In the round base of a small robot arm, a 16 mm cable harness rolls in a loop as the arm swings ±165°, and it needs an inner wall that keeps it off the turning reducer; 50 are needed a year. Heights count from the liner on which the part stands: a fixed pedestal of 37 mm radius rises in the middle, the reducer's flange turns at 46.5 mm radius from 65 mm up with screw heads below it, a turning cup of 50 mm radius starts at 86.8 mm, and the outer wall's liner leaves 70.7 mm radius at the foot. The floor offers three M3 threads on an 88 mm circle at 0, 120 and 240°, and at -72° a cable bracket's foot, 38 mm long and lying between 39 and 51 mm from the axis, with screw heads 3.3 mm high; the bracket's upright leg stands just beyond the foot, from 51 to 52.5 mm, and rises to 13.8 mm.

The harness needs a smooth wall between a turning flange and its own 16 mm width. A tube of 50 mm outside radius with a 2 mm wall leaves 1.5 mm to the flange inside and 20.7 mm for the harness outside. It is 84.8 mm high and ends 2 mm below the turning cup, so the loop can't slip in over the reducer's screws. The top outer edge is rounded by 1 mm because the harness rubs there.

A 3 mm floor flange reaches inward to 40 mm radius, 3 mm clear of the pedestal, and takes the three screws inside the tube, away from the cables. A notch 40 mm wide and 6 mm high lets the bracket's foot and its screw heads pass under the wall.

Sintered PA12 makes tube, flange and notch in one piece without a mould, which suits 50 a year. It is smoothed afterwards, for the harness's sake.

CAD program (OpenSCAD, mm):

```openscad
// Cable guide. Keeps the loop of axis 1 off the reducer's screws

$fn = 180;
eps = 0.01;

function polar(r, angle) = [r * cos(angle), r * sin(angle)];

function bolt_circle(d, count, start = 0) =
    [for (k = [0 : count - 1]) polar(d / 2, start + 360 * k / count)];

CLEAR_M3 = 3.4;  // clearance hole
FOOT_T = 14;
GUIDE_R = 50;
GUIDE_TOP = 100;
GUIDE_SCREWS = bolt_circle(88, 3);
POT_LINER_T = 1.2;
BRACKET_SPAN = [-12, 26];
BASE_BRACKET = [51, -7];
BASE_BRACKET_ANGLE = -72;

high = GUIDE_TOP - FOOT_T - POT_LINER_T;
wall = 2;
flange_r = 40;
flange_t = 3;
rim_r = 1;

// Holes along z, from the mouth to the floor.
module bore(d, mouth, floor, points = [[0, 0]]) {
    for (p = points)
        translate([p[0], p[1], mouth - eps])
            cylinder(d = d, h = floor - mouth + 2 * eps, $fn = 96);
}

module bracket_room() {
    rotate([0, 0, BASE_BRACKET_ANGLE])
        translate([BASE_BRACKET[0], BASE_BRACKET[1] + (BRACKET_SPAN[0] + BRACKET_SPAN[1]) / 2, 0])
            cube([40, BRACKET_SPAN[1] - BRACKET_SPAN[0] + 2, 12], center = true);
}

// Flange and thin wall, with the rim's outer edge rounded.
module guide_profile() {
    polygon(concat(
        [[flange_r, 0], [GUIDE_R, 0]],
        [for (a = [0 : 7.5 : 90]) [GUIDE_R - rim_r, high - rim_r] + polar(rim_r, a)],
        [[GUIDE_R - wall, high], [GUIDE_R - wall, flange_t], [flange_r, flange_t]]
    ));
}

module guide() {
    difference() {
        rotate_extrude() guide_profile();
        bracket_room();
        bore(CLEAR_M3, 0, flange_t, GUIDE_SCREWS);
    }
}

guide();
```
